The lift of a wafer robot has an upright ball screw with its motor and a spring brake at the lower end. This part closes the motor's housing, gives the brake its friction surface and holds the resolver's stator. Heights are from the friction surface, upward.
- Brake below: lined disc Ø40.5, 1 N m, three M3 screws on Ø48 (one at 245°) that reach 6 mm in.
- Foot below: bore Ø58, top face at 2.
- Motor housing above: end face at 7, Ø74 outside, bore Ø60.05; four M4 screws on Ø67 at 45° and two M3 on Ø66 at 0° and 180° pass up into it. An 8 mm slot in its wall at 65°, open at the end face, lets the leads out. Windings start at 29.5.
- Resolver stator: Ø52 × 10, from 12 to 22, bonded. Its Ø3.5 lead leaves at 65°, height 17.
- A nut on the shaft, 18.5 across corners, turns at 7 to 12.
- Shaft speed 2,700 rpm. 150 a year.

The brake's linings rub on this part in an emergency stop, so it is C45 steel, nickel plated against rust everywhere but on the friction surface. That is masked and stays bare steel, as nickel would wear off under the linings and alter the brake's torque. It is turned, friction face first.

One piece does three jobs in line. Below, a Ø57.8 step 2 mm high centres the foot. A Ø74 flange, 5 mm thick, is clamped between foot and housing and passes their six screws. Above it a Ø60 spigot enters the housing's bore and carries the resolver in a Ø52.05 seat, with room for adhesive. The spigot ends at 22, which is 7.5 mm short of the windings.

The floor is 11 mm thick, so the brake's M3 threads can be 7.2 mm deep and stay blind. The Ø21 bore clears the nut's corners by more than 1 mm. An 8 mm slot at 65° is open at the top, so the resolver's lead is laid in and not threaded through.

The model, in CadQuery:

```python
"""Brake plate."""

import math
import cadquery as cq

Z_D = 74
Z_PCD = 67
BRAKE_PCD = 48
BRAKE_Z = 48
Z_FOOT_Z = 50
Z_CASE_Z = 55
Z_RESOLVER_Z = 60
Z_TIE_PCD = 66
Z_LEAD_TURN = 65
LEAD_SLOT = 8
Z_RESOLVER_LEAD_Z = Z_RESOLVER_Z + 5
LARGE_MOTOR = dict(od=60, stack=10, winding=4.5, gap=43, bore=33, rim=1.8)
LARGE_RESOLVER = (52, 32)
RESOLVER_H = 10
GLUE = 0.05
PITCH = {2: 0.4, 3: 0.5, 4: 0.7, 5: 0.8, 6: 1}
CLEAR = {2: 2.4, 3: 3.4, 4: 4.5, 5: 5.5, 6: 6.6}


def tapped(m, depth):
    """Tool for a tapped hole with its drill point, going up from z = 0."""
    core = m - PITCH[m]
    drill = depth + 2 * PITCH[m]
    point = drill + core / 2 * math.tan(math.radians(20))
    return (
        cq.Workplane("XZ")
        .polyline([(0, 0), (m / 2, 0), (m / 2, depth), (core / 2, depth), (core / 2, drill), (0, point)])
        .close()
        .revolve(360, (0, 0, 0), (0, 1, 0))
    )


def lead_slot(low, high):
    """Open to one end of its ring, so that a lead slides in as the drive is put together."""
    return (
        cq.Workplane("XY", origin=(0, 0, low))
        .box(Z_D, LEAD_SLOT, high - low, centered=(False, True, False))
        .rotate((0, 0, 0), (0, 0, 1), Z_LEAD_TURN)
    )


seat, top = LARGE_RESOLVER[0], Z_RESOLVER_Z + RESOLVER_H - BRAKE_Z
foot, case, floor = Z_FOOT_Z - BRAKE_Z, Z_CASE_Z - BRAKE_Z, Z_RESOLVER_Z - BRAKE_Z
bore_r, spigot_r, flange_r = 21 / 2, 57.8 / 2, Z_D / 2
ring_r, seat_r = LARGE_MOTOR["od"] / 2, (seat + GLUE) / 2

part = (
    cq.Workplane("XZ")
    .polyline([
        (bore_r + 0.5, 0),
        (spigot_r - 0.4, 0), (spigot_r, 0.4),
        (spigot_r, foot),
        (flange_r - 0.5, foot), (flange_r, foot + 0.5),
        (flange_r, case - 0.5), (flange_r - 0.5, case),
        (ring_r, case),
        (ring_r, top - 0.5), (ring_r - 0.5, top),
        (seat_r + 0.4, top), (seat_r, top - 0.4),
        (seat_r, floor),
        (seat / 2 - 2, floor), (seat / 2 - 2, floor - 1),
        (bore_r + 0.5, floor - 1), (bore_r, floor - 1.5),
        (bore_r, 0.5),
    ])
    .close()
    .revolve(360, (0, 0, 0), (0, 1, 0))
)

part = (
    part.copyWorkplane(cq.Workplane("XY", origin=(0, 0, case)))
    .polarArray(Z_PCD / 2, 45, 360, 4)
    .hole(CLEAR[4], case - foot)
    .polarArray(Z_TIE_PCD / 2, 0, 360, 2)
    .hole(CLEAR[3], case - foot)
)

brake_holes = (
    cq.Workplane("XY")
    .polarArray(BRAKE_PCD / 2, Z_LEAD_TURN + 180, 360, 3)
    .eachpoint(tapped(3, 7.2).val())
)
part = part.cut(brake_holes)
part = part.cut(lead_slot(Z_RESOLVER_LEAD_Z - LEAD_SLOT / 2 - BRAKE_Z, top))

result = part
```
